Holds a frameless motor behind a strain wave reducer in a wheel drive. Datum: the end face of the reducer's sleeve; positive toward the motor.
- Sleeve: 76 mm outside, 60 H7 bore free for 5 mm behind the face, four M4 threads on 68.
- The rotor's axis must lie within 0.02 mm of that bore's.
- Front rotor bearing: 10 × 22 × 6, from −1 to 5. The reducer's 18.8 mm hub ends just ahead of −3.5.
- Stator: 60 mm outside, bonded, from 14 to 24. Its windings, 56.4 across, stand out 4.5 at each end.
- An end shield with a 60.04 mm spigot, 3 long, closes it at 41 and carries the rear rotor bearing. The same four M4 screws run through.
- The motor's lead, 6 mm thick, comes out sideways behind the windings, turns to the rear 34.5 mm from the axis and leaves through a notch in the end shield.
- The drive is pushed through a 78 mm hole.
- Torque under 1.5 N m; 200 a year.

Alignment decides how this is made. Spigot, bearing seat and stator seat are turned in one chucking from 6061-T6 bar, so they share an axis. A spigot of one fixed size won't do: at 59.99 mm it is 0.01 under the smallest H7 bore, but H7 lets the bore reach 60.03 mm, and the play of 0.04 then puts the axis up to 0.02 mm off, with nothing left for the bearing and the turning. So the drawing asks for each spigot to be turned 0.005 to 0.015 mm under its own sleeve's measured bore, and the two are kept as a pair; this joint then takes at most 0.008 mm. The model has the spigot at 59.99 mm, the middle of that range for a bore of exactly 60.

The rear bearing depends on a second joint, the end shield's 60.04 mm spigot in the 60.05 mm stator seat: with the seat bored 0.03 mm larger, it alone would let that bearing sit 0.02 mm off. So the shield's designer is asked to have that spigot turned 0.005 to 0.015 mm under its own housing's measured seat, and kept with it. The two joints then take at most 0.015 mm at the rear bearing, which leaves 0.005 mm there for the bearing's fit and the turning. An H6 bearing seat could take 0.011 mm by itself. So the front bearing's seat is bored 0.001 to 0.006 mm over its own bearing's measured ring, and the shield's designer is asked for the same at the rear. That takes at most 0.003 mm, 0.018 with the two joints at the rear bearing. But the outer ring of a standard 6900 may itself run out by 0.015 mm, which is another 0.008 mm off axis and makes 0.026, before any error of the turning. So these fits alone don't assure the 0.02 mm, and each motor is gauged before it goes on its sleeve: with the housing's spigot and front face running true in a lathe, a dial gauge on the rotor's shaft, close beside each bearing in turn, may swing 0.024 mm. That is 0.012 mm off axis, and leaves 0.008 for the sleeve's joint. If it swings more, the bearing's outer ring is turned in its seat, or the bearing changed, until it passes.

The outside is 76 mm, flush with the sleeve and free of the 78 mm hole. That leaves a wall of 8 mm round the stator, and the 4.5 mm screw holes on 68 sit in its middle with about 1.7 mm on either side. The torque is small, so that is enough.

Inside, the stator slides in from the rear to a 1 mm shoulder at 14. Its seat is 60.05 mm, which leaves a film for the bonding compound. Ahead of it the bore is 58 mm, clear of the windings, down to a floor at 7. A 2.5 mm lip with a 19 mm hole stops the bearing. A 7 mm slot, open to the rear, lets the lead drop in with the stator.

The part in build123d (millimetres):

```python
"""Motor housing."""

from math import cos, dist, radians, sin
from build123d import *

CLEAR = {3: 3.4, 4: 4.5, 5: 5.5, 6: 6.6, 8: 9}  # ISO 273 medium
LEAD = 0.5  # lead-in chamfer
CENTRING = 0.01  # the spigot's play, drawn for a sleeve bore of exactly 60; each is turned 0.005 to 0.015 under its own sleeve's measured bore
CARTRIDGE_D = 76
SLEEVE_L = 119
ROTOR_BEARING = (10, 22, 6, 13.8, 17.7)  # 6900; its seat is bored 0.001 to 0.006 over the bearing's measured ring
SPLINE_OD = 60
TIE_PCD = 68
TIE_N = 4
STATOR_OD = 60
STACK_L = 10
WINDING_L = 4.5
STACK_Z = 133
BOND = 0.05
HOUSING_L, HOUSING_SPIGOT, LIP_D, LIP_T, WINDING_ROOM_D, HOUSING_FLOOR = 41, 3.5, 19, 2.5, 58, 7
LEAD_HOLE_D = 7


def circle_of(pcd, count, start=0):
    return [(pcd / 2 * cos(radians(start + 360 * k / count)), pcd / 2 * sin(radians(start + 360 * k / count))) for k in range(count)]


def toward(a, b, length):
    return tuple(p + (q - p) * length / dist(a, b) for p, q in zip(a, b))


def chamfered(corners):
    """A closed turned outline as (diameter, z), from corners (diameter, z) or (diameter, z, chamfer)."""
    points, out = [(c[0] / 2, c[1]) for c in corners], []
    for k, corner in enumerate(corners):
        near = (points[k - 1], points[(k + 1) % len(points)])
        out += [toward(points[k], p, corner[2]) for p in near] if len(corner) > 2 else [points[k]]
    return [(2 * r, z) for r, z in out]


def half_section(corners):
    return Face(Wire.make_polygon([(d / 2, 0, z) for d, z in chamfered(corners)]))


TIES = circle_of(TIE_PCD, TIE_N, 45)
HOUSING = [(LIP_D, -HOUSING_SPIGOT), (SPLINE_OD - CENTRING, -HOUSING_SPIGOT, LEAD), (SPLINE_OD - CENTRING, 0), (CARTRIDGE_D, 0, LEAD), (CARTRIDGE_D, HOUSING_L, LEAD),
           (STATOR_OD + BOND, HOUSING_L, LEAD), (STATOR_OD + BOND, STACK_Z - SLEEVE_L), (WINDING_ROOM_D, STACK_Z - SLEEVE_L), (WINDING_ROOM_D, HOUSING_FLOOR),
           (ROTOR_BEARING[1], HOUSING_FLOOR, LEAD), (ROTOR_BEARING[1], LIP_T - HOUSING_SPIGOT), (LIP_D, LIP_T - HOUSING_SPIGOT)]
LEAD_BLOCK_Z = STACK_Z + STACK_L + WINDING_L
LEAD_SLOT_Z = LEAD_BLOCK_Z - SLEEVE_L  # centre of the slot's round end

with BuildPart() as housing:
    revolve(half_section(HOUSING), axis=Axis.Z)
    with Locations(*TIES):
        Hole(CLEAR[4] / 2)
    with BuildSketch(Plane.YZ):  # slot for the motor's lead, on the +X side (down, once fitted) and open to the rear
        with Locations((0, HOUSING_L)):
            SlotCenterToCenter(2 * (HOUSING_L - LEAD_SLOT_Z), LEAD_HOLE_D, rotation=90)
    extrude(amount=CARTRIDGE_D, mode=Mode.SUBTRACT)

result = housing.part
```
